Design the spacer at the right rear of a quadcopter's body. It stands between two 2 mm plates, 25 mm apart inside, and helps to carry the right landing leg. Positions are in mm from the rotors' middle, with the tail toward +y.

- M3 screws enter through both plates at (−60.1, −68), (−78.1, −68), (−60.1, −28), (−78.1, −28), (−70, 36) and (−54, 104); they reach 4 mm past the plate.
- The first four also hold the leg's socket from below. A 105 N landing on one end of the skid acts 66 mm outside the outer pair and 159 mm ahead of or behind the four screws' middle; it pulls one inner screw with about 400 N.
- An aerial jack with a 6.35 mm thread points outward at y = 54, 6 mm above the lower plate. It clamps a panel 3.5 mm thick whose outer face is at x = −70; its nut is 8 mm across flats.
- The upper plate comes off for service.
- 120 a year, used outdoors.

The leg decides the front of this wall and the aerial its rear. Printing it in nylon powder joins both in one piece without a tool.

Six bosses, 7.6 mm across, run the full 25 mm between the plates, with a brass insert in each end. Under 400 N the bond round a 4 × 4 mm insert sees 400 / 50 mm² = 8 MPa, which must be tested.

Ribs 2.4 mm thick tie the four leg bosses together in a C, so that they act as one block and pass the leg's load to both plates. Behind them nothing heavy pulls, and a curved web of 1.6 mm is enough.

That web is too thin for the jack, so it thickens at y = 54 to a flat pad 3.5 mm thick and 13 mm wide, which gives the 8 mm nut a full seat. The jack's hole is 6.65 mm, an easy fit over its thread.

The model, in FreeCAD:

```python
"""Right tail wall."""

import math
import FreeCAD as App
import Part
from FreeCAD import Vector

PLATE_Z, PLATE_T = 220, 2
ARM_D = 25
FLOOR_Z = PLATE_Z + PLATE_T
INSERT_D = 4
INSERT_HOLE = 5.5  # its depth
TAIL_BOSSES = [(70, 36), (54, 104)]
WALL_T, WALL_BOSS_D = 1.6, 7.6
GEAR_Y, SKID_X, SKID_Z, SPLAY = -48, 144, 14, 18.5
SOCKET_X = SKID_X - (PLATE_Z - SKID_Z) * math.tan(math.radians(SPLAY))
SOCKET_SCREW_XS = (-15, 3)
SOCKET_SCREW_Y = 20
RIB_T = 2.4
SOCKET_SCREWS = [(x, s * SOCKET_SCREW_Y) for x in SOCKET_SCREW_XS for s in (-1, 1)]
WHIP_Y = 54
WHIP_Z = 228
JACK_X = 70
JACK_PAD = 3.5
JACK_D = 6.35


def curved_web(points):
    """A web of even thickness along the arc through three points."""
    points = [Vector(x, y, 0) for x, y in points]
    center = Part.Circle(*points).Center
    inner, outer = [[p + (p - center).normalize() * d for p in points]
                    for d in (-WALL_T / 2, WALL_T / 2)]
    outline = Part.Wire([
        Part.Arc(*inner).toShape(),
        Part.makeLine(inner[2], outer[2]),
        Part.Arc(outer[2], outer[1], outer[0]).toShape(),
        Part.makeLine(outer[0], inner[0]),
    ])
    return Part.Face(outline).extrude(Vector(0, 0, ARM_D))


def straight_rib(start, end):
    """A straight rib between two points."""
    a, b = Vector(*start, 0), Vector(*end, 0)
    along = (b - a).normalize()
    side = Vector(-along.y, along.x, 0) * (RIB_T / 2)
    outline = Part.makePolygon([a - side, b - side, b + side, a + side, a - side])
    return Part.Face(outline).extrude(Vector(0, 0, ARM_D))


def spacer_wall(bosses, curves, ribs=()):
    """Thin curved webs and straight ribs between bosses, which take an insert at each end."""
    parts = [Part.makeCylinder(WALL_BOSS_D / 2, ARM_D, Vector(x, y, 0)) for x, y in bosses]
    parts += [curved_web(points) for points in curves]
    parts += [straight_rib(start, end) for start, end in ribs]
    wall = parts[0].multiFuse(parts[1:]).removeSplitter()
    holes = [Part.makeCylinder(INSERT_D / 2, INSERT_HOLE, Vector(x, y, z))
             for x, y in bosses for z in (ARM_D - INSERT_HOLE, 0)]
    return wall.cut(holes)


def bowed(start, end, out):
    """Three points of a web whose middle stands out to the side."""
    return start, ((start[0] + end[0]) / 2 + out, (start[1] + end[1]) / 2), end


TAIL_WALL_BOSSES = [(SOCKET_X + x, GEAR_Y + y) for x, y in SOCKET_SCREWS] + TAIL_BOSSES


def make_left_tail_wall():
    """Its ribs take the leg socket's screws, so that both plates carry the leg; behind them it is the web where the antenna's jack sits."""
    inner_front, inner_rear, outer_front, outer_rear, waist, tail = TAIL_WALL_BOSSES
    wall = spacer_wall(TAIL_WALL_BOSSES, [bowed(outer_rear, waist, 1), (waist, (JACK_X - JACK_PAD / 2, WHIP_Y), tail)],
                       [(inner_front, outer_front), (outer_front, outer_rear), (inner_rear, outer_rear)])
    pad = Part.makeBox(JACK_PAD, 13, ARM_D, Vector(JACK_X - JACK_PAD, WHIP_Y - 13 / 2, 0))
    wall = wall.fuse(pad).removeSplitter()
    jack_hole = Part.makeCylinder(JACK_D / 2 + 0.15, JACK_PAD,
                                  Vector(JACK_X, WHIP_Y, WHIP_Z - FLOOR_Z), Vector(-1, 0, 0))
    return wall.cut(jack_hole)


result = make_left_tail_wall().mirror(Vector(0, 0, 0), Vector(1, 0, 0))
Part.show(result)
```
